- Removable cover over the service opening of a welding turntable, and the outlet for the motor's warm air.
- Opening: 250 x 360 mm, upright, in a flat 6 mm steel wall. Datum: its centre.
- The wall has eight M5 threads: at the corners ±135 mm across and ±190 mm up, and halfway along each side.
- Warm air gathers in the upper half and needs at least 30 cm2 of free outlet.
- Spatter and dripping water come from above and must not fall in.
- Nothing may stand out more than 15 mm.
- It is taken off for every brush change, by one person.
- Volume: 200 a year.

Plain holes would let spatter in, so the air leaves through louvres that open only along their lower edge. Each is 50 x 12 mm with a 6 mm high hood, sloping back to the sheet at the top and blended at the ends. About 1.9 cm2 stays free under each one, so 21 of them give 40 cm2 against the 30 asked for. They stand in three columns of seven, all above the panel's centre, where the warm air is.

The panel is 290 x 400 mm and laps the opening by 20 mm all round. DC01 sheet of 1.5 mm forms well and is light to lift off; the hoods stand 7.5 mm out.

At this volume a stock louvre tool on the turret punch does the forming, and the same machine makes the eight 5.5 mm holes and the 5 mm corners. Powder coating follows.

The part in build123d (millimetres):

```python
"""Service panel."""

from build123d import *

CLEAR = {3: 3.4, 4: 4.5, 5: 5.5, 6: 6.6, 8: 9, 10: 11, 14: 15}
COVER_M = 5
COVER_EDGE = 10
PANEL_W = 290
PANEL_H = 400
PANEL_T = 1.5
PANEL_R = 5
LOUVRE_L, LOUVRE_W, LOUVRE_H, LOUVRE_BLEND = 50, 12, 6, 4
LOUVRE_GRID, LOUVRE_PITCH, LOUVRE_Y = (3, 7), (60, 20), 68


def cover_screws(w, h, across, up):
    """Places round a cover's rim: so many across, so many up."""
    a, b = w / 2 - COVER_EDGE, h / 2 - COVER_EDGE
    return [(a * (2 * i / (across - 1) - 1), b * (2 * j / (up - 1) - 1)) for j in range(up) for i in range(across) if i in (0, across - 1) or j in (0, up - 1)]


PANEL_SCREWS = cover_screws(PANEL_W, PANEL_H, 3, 3)


def outline(points, plane=Plane.XZ):
    """A closed sketch through the points."""
    with BuildSketch(plane) as sketch:
        with BuildLine():
            Polyline(*points, close=True)
        make_face()
    return sketch.sketch


def louvre_hood():
    """The room under one louvre: open along its lower edge, falling to the other three."""
    a, b = LOUVRE_L / 2, LOUVRE_W / 2
    with BuildPart() as hood:
        extrude(outline([(-b, 0), (b, 0), (-b, LOUVRE_H)], Plane.YZ), a, both=True)
        extrude(outline([(-a, 0), (a, 0), (a - LOUVRE_H, LOUVRE_H), (LOUVRE_H - a, LOUVRE_H)]), b, both=True, mode=Mode.INTERSECT)
    return hood.part


room = louvre_hood()
with BuildPart() as hood:  # between their blended ends the hoods have the flat slope of the stock louvre tool
    add(room)
    fillet([edge for edge in hood.edges() if abs(edge.center().Y) < 1 < edge.center().Z], LOUVRE_BLEND)
with BuildPart() as panel:
    with BuildSketch():
        RectangleRounded(PANEL_W, PANEL_H, PANEL_R)
        with Locations(*PANEL_SCREWS):
            Circle(CLEAR[COVER_M] / 2, mode=Mode.SUBTRACT)
    extrude(amount=PANEL_T)
    for form, z, mode in ((hood.part, PANEL_T, Mode.ADD), (room, 0, Mode.SUBTRACT)):
        with Locations((0, LOUVRE_Y, z)), GridLocations(*LOUVRE_PITCH, *LOUVRE_GRID):
            add(form, mode=mode)

result = panel.part
```
